This part carries one coil of a small stepper motor and brings its wire ends out to three terminals. The coil is 270 turns of wire, 0.22 mm over the enamel, wound two at a time. The winder can lay wire into openings but can't thread it.

Heights are from the motor's middle plane, x and y from the shaft axis.
- Steel below at 0.8 mm, cup bottom above at 5.9 mm, cup bore 38.4 mm.
- Notch in the steel below, toward +X: from 16.35 mm radius outward, y = 0.1 to -9.65 mm, its floor at 0 mm.
- Steel poles inside, flat, their outer faces 11.3 mm from the axis and their edges at up to 11.4 mm radius, curving out to 12.05 mm where they meet the steel below and above.
- Cup window toward +X: y = 0.15 to -9.65 mm, up to 1.45 mm high.
- Terminals: 0.5 mm brass pins at y = -1.25, -3.75 and -6.25 mm. They run out at height 1.45 mm and turn down at x = 31.4 mm.
- Circuit: its face is at 0.1 mm, with a 1.2 mm locating hole at x = 22, y = -4.
- Cover ring: inner radius 18.1 mm, with three 3 mm lugs at 0, 120 and 240 degrees.

It sees about 100 °C and must be UL 94 V-0. Make 600,000 a year.

Glass-filled V-0 PBT stands the heat and moulds in thin walls. It is injected round the three pins, so no pin has to be pressed in afterwards, and two slides form the winding space.

Up to the lead slots, that space is 4.9 mm deep and 3.05 mm high at the barrel, or 14.9 mm². The wire needs 270 x 0.22² = 13.1 mm² when packed square. Flanges and barrel are 0.8 to 0.9 mm thick. The barrel clears the poles by 0.25 mm at their middles and about 0.15 mm at their edges, and the top stops 0.25 mm under the cup to absorb tolerances.

A terminal block 9.45 mm wide leaves through the window and ends at x = 30.8 mm, inside the pins' turn. Along its two edges, 1.0 mm slots are open at the flange's rim, so uncut wire drops in sideways. Two channels in the block's back, 0.8 mm wide and 0.4 mm deep, each lead two wires out between their pins.

A 1.0 mm stud locates the circuit, and three notches in the upper flange take the cover's lugs with 0.15 mm a side.

The model, in build123d:

```python
"""Bobbin."""

import math
from build123d import *

SHEET = 0.8
HALF_H = 6.7  # one stator half
ROOM = 0.15
INSET = 0.05  # an edge that stays just behind another
LEAD_IN = 0.3
WALL = 0.8
DRAFT = 0.6
BARREL_IN_R, BARREL_OUT_R, BARREL_MOUTH = 11.55, 12.4, 0.5
FILLET = 0.3  # inside corners of the mouldings
INNER_FLANGE_R, OUTER_FLANGE_R = 19.0, 18.0
FLANGE_TAPER = 0.1
FLOOR_Z = SHEET + WALL
STACK_ROOM = 0.25  # over a bobbin, which is glued on its yoke: more than sheet, draw and moulding stray together
BOBBIN_TOP_Z = HALF_H - SHEET - STACK_ROOM
CEILING_Z = BOBBIN_TOP_Z - WALL
COIL_R = 17.3
LUG_W, LUG_R, LUG_ANGLES = 3.0, 17.4, (0, 120, 240)
BLOCK_W, BLOCK_END, BLOCK_CORNER = 9.5, 30.8, 0.4
BLOCK_ROOT_R, BLOCK_Z = 16.5, 1.3
TIER_X, TIER_CHAMFER = 26.5, 1.4
TIER_Z = FLOOR_Z + FLANGE_TAPER  # tier and pins stay out of the plane in which the wire is wound
TERMINAL_D, TERMINAL_PITCH, TERMINALS = 0.5, 2.5, 3
TERMINAL_BEND_R = 0.5
TERMINAL_ROOT_X, TERMINAL_LOOP_X, TERMINAL_FOOT_X = 27.6, 31.4, 28.2
TERMINAL_CRANK, TERMINAL_ANCHOR = 0.7, 1.2  # the cranked end that is moulded into the block
GROOVE_W, GROOVE_DEPTH = 0.8, TERMINAL_D / 2
LEAD_SLOT_W, LEAD_SLOT_L = 1.0, 3.0  # open slots in the flange, one at each side of the block
CHANNEL_W, CHANNEL_DEPTH, CHANNEL_ANGLE = 0.8, 0.4, 25  # the leads' way along the block's back
STUD_X, STUD_Y, STUD_D, STUD_H = 22.0, -4.0, 1.0, 0.8  # a stud on each block's back locates the circuit
FLEX_T = 0.2
BACK_Z = FLEX_T / 2  # the block's back lies on the circuit
TERMINAL_Y = [-(k + 0.5) * TERMINAL_PITCH for k in range(TERMINALS)]
TERMINAL_TOP_Z = TIER_Z - TERMINAL_D / 2
TERMINAL_FOOT_Z = -BACK_Z - TERMINAL_D / 2
ANCHOR_X, ANCHOR_Z = TERMINAL_ROOT_X - TERMINAL_CRANK, TERMINAL_TOP_Z - TERMINAL_CRANK
TERMINAL_BRIDGE = [(ANCHOR_X - TERMINAL_ANCHOR, ANCHOR_Z), (ANCHOR_X, ANCHOR_Z), (TERMINAL_ROOT_X, TERMINAL_TOP_Z), (TERMINAL_LOOP_X, TERMINAL_TOP_Z)]
LEAD_WAYS = [(-LEAD_SLOT_W / 2, -TERMINAL_PITCH), (LEAD_SLOT_W / 2 - BLOCK_W, -2 * TERMINAL_PITCH)]  # slot and channel: for the starts, for the finishes
ON_Z = (Align.CENTER, Align.CENTER, Align.MIN)


def polar(radius, angle):
    return Vector(radius, 0).rotate(Axis.Z, angle)


def turned(points):
    """A section of (radius, height) points, to revolve about Z."""
    with BuildSketch(Plane.XZ) as section:
        with BuildLine():
            Polyline(*points, close=True)
        make_face()
    return section.sketch


def circles(part, *radii):
    return [e for e in part.edges().filter_by(GeomType.CIRCLE) if any(abs(e.radius - r) < 0.001 for r in radii)]


def block_plan(room=0.0):
    """The terminal block seen along the shaft, with that room all round."""
    with BuildSketch() as plan:
        with Locations((0, room - INSET)):
            Rectangle(BLOCK_END + room, BLOCK_W - INSET + 2 * room, align=(Align.MIN, Align.MAX))
        Circle(BLOCK_ROOT_R - room, mode=Mode.SUBTRACT)
        fillet(plan.vertices(), BLOCK_CORNER)
    return plan.sketch


def lead_way(slot_y, channel_y):
    """Where a slot leaves the winding, where its channel begins, and where that turns toward the block's end."""
    start = Vector(math.sqrt(COIL_R**2 - slot_y**2), slot_y)
    mouth = start + (LEAD_SLOT_L, math.copysign(LEAD_SLOT_W / 2, channel_y - slot_y))
    return start, mouth, Vector(mouth.X + abs(channel_y - mouth.Y) / math.tan(math.radians(CHANNEL_ANGLE)), channel_y)


def lead_slots(height):
    """Both are open to the flange's rim and to the block's side, so that the winder lays an uncut wire in."""
    with BuildPart() as slots:
        with Locations([lead_way(*way)[0] for way in LEAD_WAYS]):
            Box(LEAD_SLOT_L, LEAD_SLOT_W, height, align=(Align.MIN, Align.CENTER, Align.MIN))
    return slots.part


def terminal(corners):
    with BuildPart() as pin:
        with BuildLine(Plane.XZ) as path:
            FilletPolyline(*corners, radius=TERMINAL_BEND_R)
        with BuildSketch(Plane(path.line @ 0, z_dir=path.line % 0)):
            Circle(TERMINAL_D / 2)
        sweep(path=path.line)
    return pin.part


def make_terminal_pin():
    """Its cranked end is moulded into the block. Its outer leg first stands straight, 3.4 mm proud of the block's back: the post on which the lead is
    wrapped and dip-soldered. Once the circuit lies on the block, the post is folded down, which slackens the lead, and soldered on its pad."""
    return terminal([*TERMINAL_BRIDGE, (TERMINAL_LOOP_X, TERMINAL_FOOT_Z), (TERMINAL_FOOT_X, TERMINAL_FOOT_Z)])


top, pin = BOBBIN_TOP_Z, make_terminal_pin()
slope = (top - SHEET) * math.tan(math.radians(DRAFT))
with BuildPart() as bobbin:
    revolve(turned([
        (BARREL_IN_R + slope + BARREL_MOUTH, SHEET), (INNER_FLANGE_R, SHEET), (INNER_FLANGE_R, FLOOR_Z),
        (BARREL_OUT_R, FLOOR_Z + FLANGE_TAPER), (BARREL_OUT_R, CEILING_Z - FLANGE_TAPER), (OUTER_FLANGE_R, CEILING_Z),
        (OUTER_FLANGE_R, top), (BARREL_IN_R + BARREL_MOUTH, top), (BARREL_IN_R, top - BARREL_MOUTH),
        (BARREL_IN_R + slope, SHEET + BARREL_MOUTH)]), Axis.Z)
    fillet(circles(bobbin, BARREL_OUT_R), FILLET)
    extrude(Pos(Z=BACK_Z) * block_plan(), amount=BLOCK_Z - BACK_Z, dir=(0, 0, 1))
    with BuildSketch(Plane.XY.offset(BLOCK_Z)) as tier:
        with Locations((TIER_X, -INSET)):
            Rectangle(BLOCK_END - TIER_X, BLOCK_W - INSET, align=(Align.MIN, Align.MAX))
        chamfer(tier.vertices().group_by(Axis.X)[0].sort_by(Axis.Y)[0], TIER_CHAMFER)
        fillet(tier.vertices().group_by(Axis.X)[-1], BLOCK_CORNER)
    extrude(amount=TIER_Z - BLOCK_Z)
    with Locations([(0, y) for y in TERMINAL_Y]):  # the pins, and the grooves that the steel which holds them leaves
        add(pin, mode=Mode.SUBTRACT)
        with Locations((TERMINAL_ROOT_X - TERMINAL_BEND_R, 0, TIER_Z)):
            Box(BLOCK_END - TIER_X, GROOVE_W, GROOVE_DEPTH, align=(Align.MIN, Align.CENTER, Align.MAX), mode=Mode.SUBTRACT)
    add(lead_slots(TIER_Z), mode=Mode.SUBTRACT)
    with BuildSketch(Plane.XY.offset(BACK_Z)):  # each channel takes two wires side by side, and ends between their pins
        for way in LEAD_WAYS:
            _, mouth, knee = lead_way(*way)
            SlotCenterPoint((mouth + knee) / 2, knee, CHANNEL_W)
            SlotCenterPoint((BLOCK_END, knee.Y), knee, CHANNEL_W)
    extrude(amount=CHANNEL_DEPTH, mode=Mode.SUBTRACT)
    with Locations(Pos(STUD_X, STUD_Y, BACK_Z) * Rot(X=180)):
        Cylinder(STUD_D / 2, STUD_H, align=ON_Z)
    chamfer(bobbin.edges().sort_by(Axis.Z)[0], LEAD_IN)
    with Locations([Pos(polar(LUG_R - ROOM, a)) * Pos(Z=CEILING_Z - FLANGE_TAPER) * Rot(Z=a) for a in LUG_ANGLES]):  # for the cover's lugs
        Box(2 * WALL, LUG_W + 2 * ROOM, 2 * WALL, align=(Align.MIN, Align.CENTER, Align.MIN), mode=Mode.SUBTRACT)

result = bobbin.part
```
